A soft rubber-like flipper would slip round the smooth metal spar that drives it. This part, buried in the flipper, makes the two turn together.

Datum: the spar's axis and its inner end.
- Brass spar: 8 mm diameter to 17 mm from its end, tapering to 5 mm at 18.
- Seat on the spar: a flat 0.5 mm off the axis, from 18.9 to 29.1 mm.
- Flipper: reaches 23 mm behind the axis and 97 mm ahead of it. It is 11 mm thick at the spar and 9.8 mm at 32 mm ahead, and thins toward all edges. Beside the spar it runs from 10 mm short of the spar's inner end to 39 mm past it; within 12 mm of the axis it starts level with that end.
- The flipper should bend freely over its outer half.
- Torque: 0.18 N m, reversing about twice a second.

Sea water may creep in along the spar. Eight a year.

Torque has to pass from soft material to metal without relying on a bond. I use a flat plate with holes that the flipper's material fills when it is moulded.

It is 1 mm brass sheet, which solders to the brass spar and makes no galvanic pair with it in sea water. Laser cutting gives outline and holes in one step. The tab is 10 mm long and lies on the spar's flat, 4.9 mm wide there. At 0.18 N m the solder sees 6 × 180/(10 × 4.9²) = 4.5 MPa in peel.

The plate reaches 12 mm behind the axis and 32 mm ahead of it, a third of the way to the flipper's tip, so the rest bends freely. Its broad part starts 7 mm from the axis and clears the spar's 8 mm end by 3 mm. Five 5 mm holes lock the material, one behind the spar and four ahead. Outer corners have a 3 mm radius, so that they do not cut into the flipper as it flexes.

CAD program (CadQuery, mm):

```python
"""Root plate. The flipper's silicone runs through its holes and so turns with the spar.

x points ahead from the spar's axis, and z runs outward along it; the spar's inner end lies at z = 72.
"""

import cadquery as cq

PLATE = 1
PLATE_SEAT = 0.5
PLATE_OUTLINE = [(-12, 91), (7, 91), (7, 76), (32, 79), (32, 98), (7, 101), (-12, 101)]
PLATE_HOLES, PLATE_HOLE_D = [(-7.5, 96), (13, 83), (13, 94), (25, 84), (25, 93)], 5


plate = (
    cq.Workplane("XZ", origin=(0, -PLATE_SEAT, 0))
    .polyline(PLATE_OUTLINE)
    .close()
    .extrude(PLATE)
    .edges("|Y")
    .fillet(3)
    .pushPoints(PLATE_HOLES)
    .circle(PLATE_HOLE_D / 2)
    .cutBlind(PLATE)
)

result = plate
```
